The user of a pneumatic cylinder trims its retracted position with this bolt, which carries an elastic pad that the returning end plate strikes with up to 3 kN; one per cylinder makes 1,000 a year. Taking the front face of the cylinder's cover as datum, an M6 thread runs from 2 mm ahead of it to 10 mm behind, where the body begins, and a 3 mm lock nut sits on its front. The pad is 22 mm across and 4 mm thick, with a 6.2 mm hole that widens to 8 mm beyond the first 1.5 mm, and its back face must be adjustable from 12.5 to 17.5 mm ahead of the datum with a 10 mm spanner. The plate strikes the pad with the floor of a recess 24 mm across and 4.5 mm deep, so whatever backs the pad must fit into it too.

A soft pad needs full support, so the bolt has a flange 22 mm across and 3 mm thick behind it. A stud 6 mm across with a 7 mm bead holds the pad, whose hole snaps 0.4 mm under the bead. The stud ends 1.4 mm below the pad's face, deeper than the 0.8 mm squeeze, so the plate never strikes metal.

Behind the flange comes a 10 mm hexagon, 3 mm long, then a 16 mm shank. Fully in, its tip stops 0.5 mm short of the body. Screwed out 5 mm, it still has 6.5 mm in the thread.

The thread relief, 4.6 mm across, is the weakest section: 3,000 / 16.6 = 180 MPa.

Free-cutting steel 11SMnPb30 suits a part that is nearly all lathe work; the hexagon is milled afterwards and the bolt zinc plated.

The model, in CadQuery:

```python
"""Stop bolt. z = 0 is the flange's front face, on which the pad's back face sits; z points rearward, toward the cover."""

import math

import cadquery as cq

lead_in = 0.5
stop_thread, stop_l, stop_af, stop_relief_d, stop_relief_w = 6, 16, 10, 4.6, 1.6
stop_flange_t, stop_hex_l = 3, 3  # the flange backs the whole pad
stud_d, stud_l, bead_d, bead_l = 6, 1.6, 7, 1  # the pad snaps 0.4 under this bead
pad_d = 22


def half_section(points):
    """A turned outline of (radius, z), ready to revolve about z."""
    return cq.Workplane("XZ").polyline(points).close()


def groove(r, root_r, z, w):
    """Four corners of a turned groove."""
    return [(r, z), (root_r, z), (root_r, z + w), (r, z + w)]


r, tip, head_l = stop_thread / 2, (stop_thread - stop_relief_d) / 2, stop_flange_t + stop_hex_l
end, top = head_l + stop_l, -stud_l - bead_l
bolt = half_section([
    (0, top), (bead_d / 2 - lead_in, top), (bead_d / 2, top + lead_in),
    *groove(bead_d / 2, stud_d / 2, -stud_l, stud_l)[:3],
    (pad_d / 2, 0), (pad_d / 2, stop_flange_t), (r, stop_flange_t),
    *groove(r, stop_relief_d / 2, head_l, stop_relief_w),
    (r, end - tip), (r - tip, end), (0, end),
]).revolve(360, (0, 0, 0), (0, 1, 0))
hex_head = (
    cq.Workplane("XY")
    .workplane(offset=stop_flange_t)
    .polygon(6, stop_af / math.cos(math.pi / 6))
    .extrude(stop_hex_l)
)

result = bolt.union(hex_head)
```
